- Spreads liquid propellant over a catalyst pack 140 mm across.
- The liquid arrives from above through a central 13 mm bore, into a space 6 mm high.
- Seat: a recess 134.6 mm across in the engine's lid, with a shoulder whose opening is 131.7 mm. The plate is welded in from below.
- Under the shoulder there are 8 mm down to a 3 mm stack of woven screens, which lies on the pack.
- Peroxide and methanol, at up to 15 bar on both sides.
- Quantity: 2 a year.

Without a plate, the 13 mm stream would flood the middle of the pack and starve its edge. I cut 163 holes of 1.5 mm in staggered rows, 9 mm apart. Together they open 288 mm², about twice the inlet's 133 mm², so the plate spreads the flow without becoming the main restriction.

The plate is 134 mm across and 1.5 mm thick. That leaves 6.5 mm of open room below it, where the jets can widen before the screens pass them on. The outermost holes lie 59 mm from the centre, which keeps the rim whole for the weld; the screens carry liquid over the last 11 mm.

Laser cutting from 316 sheet makes outline and holes in one go, with no drills to break. The steel matches the lid, and once clean and passivated it doesn't provoke the peroxide. Burnt edges and weld tint can, so after the plate is welded in, lid and plate must be pickled, passivated and rinsed through together, before the lid closes over the pack.

The part in CadQuery (millimetres):

```python
"""Spreading plate."""

import math
import cadquery as cq

SPREADER_D, SPREADER_T, SPREADER_HOLE, SPREADER_PITCH = 134, 1.5, 1.5, 9


def honeycomb(d, hole, pitch, rim):
    """The centres of holes in staggered rows over a disc."""
    n = int(d / pitch)
    points = [((i + j % 2 / 2) * pitch, j * pitch * math.sqrt(3) / 2) for j in range(-n, n + 1) for i in range(-n, n + 1)]
    return [p for p in points if math.hypot(*p) <= (d - hole) / 2 - rim]


d = SPREADER_D
thickness = SPREADER_T
hole = SPREADER_HOLE
pitch = SPREADER_PITCH
rim = 5

result = (
    cq.Workplane("XY")
    .circle(d / 2)
    .pushPoints(honeycomb(d, hole, pitch, rim))
    .circle(hole / 2)
    .extrude(thickness)
)
```
